A gas cylinder that helps to lift a robot's arm hangs between two iron ears and swings about 17° one way and 15° the other; one of these pins on each side is its pivot. Measured inward from the ear's outer face, the ear is 40 mm thick with a 70 mm bore, and the cylinder's block begins at 40.5 mm with a blind 70 mm bore that ends at 98.5 mm. The cylinder pulls with 140 kN, shared by both pins, in a dusty hall that is washed down; the outer face is machined 150 mm across, a moving counterweight passes 48 mm outside it, and 60 pins are needed a year.

Each pin takes 70 kN in single shear, which is 18 MPa on a 70 mm section. Bending decides more: the force acts about 28 mm beyond the ear's inner face, and 70 kN x 28 mm gives 58 MPa. A solid pin of 42CrMo4 carries both easily.

The journal is 95 mm long. It reaches 54.5 mm into the block, where the pressure is about 18 MPa, and stops 3.5 mm short of the bottom, so it never jams the cylinder sideways. It is hardened and ground to 69.97 mm, because the block turns on it. It has no seal or grease hole, so its wear in dust is to be tested.

A flange, 120 x 12 mm, seats on the ear's face. Four M10 screws on a 96 mm circle keep the pin from turning or coming out. Flange and heads stand out 22 mm, well inside the counterweight's path. Each pin goes in from outside with the cylinder already hanging in place.

CAD program (CadQuery, mm):

```python
"""Balancer pin, along z from the flange's outer face; the ear's outer face is at z = 12, and inward is +z."""

import cadquery as cq

SLIP = 0.06
CLEAR = 11  # M10, ISO 273
PIN_D, PIN_FLANGE = 70, 12
FLANGE_D, LENGTH = 120, 107
SCREW_CIRCLE = 96
EDGE = 1  # chamfer of every outside corner

result = (
    cq.Workplane("XY")
    .circle(FLANGE_D / 2)
    .extrude(PIN_FLANGE)
    .edges("%CIRCLE")
    .chamfer(EDGE)
    # flange screws
    .faces("<Z")
    .workplane(origin=(0, 0, 0))
    .polarArray(SCREW_CIRCLE / 2, 45, 360, 4)
    .hole(CLEAR)
    # pin
    .faces(">Z")
    .workplane(origin=(0, 0, PIN_FLANGE))
    .circle((PIN_D - SLIP / 2) / 2)
    .extrude(LENGTH - PIN_FLANGE)
    .faces(">Z")
    .edges()
    .chamfer(EDGE)
)
```
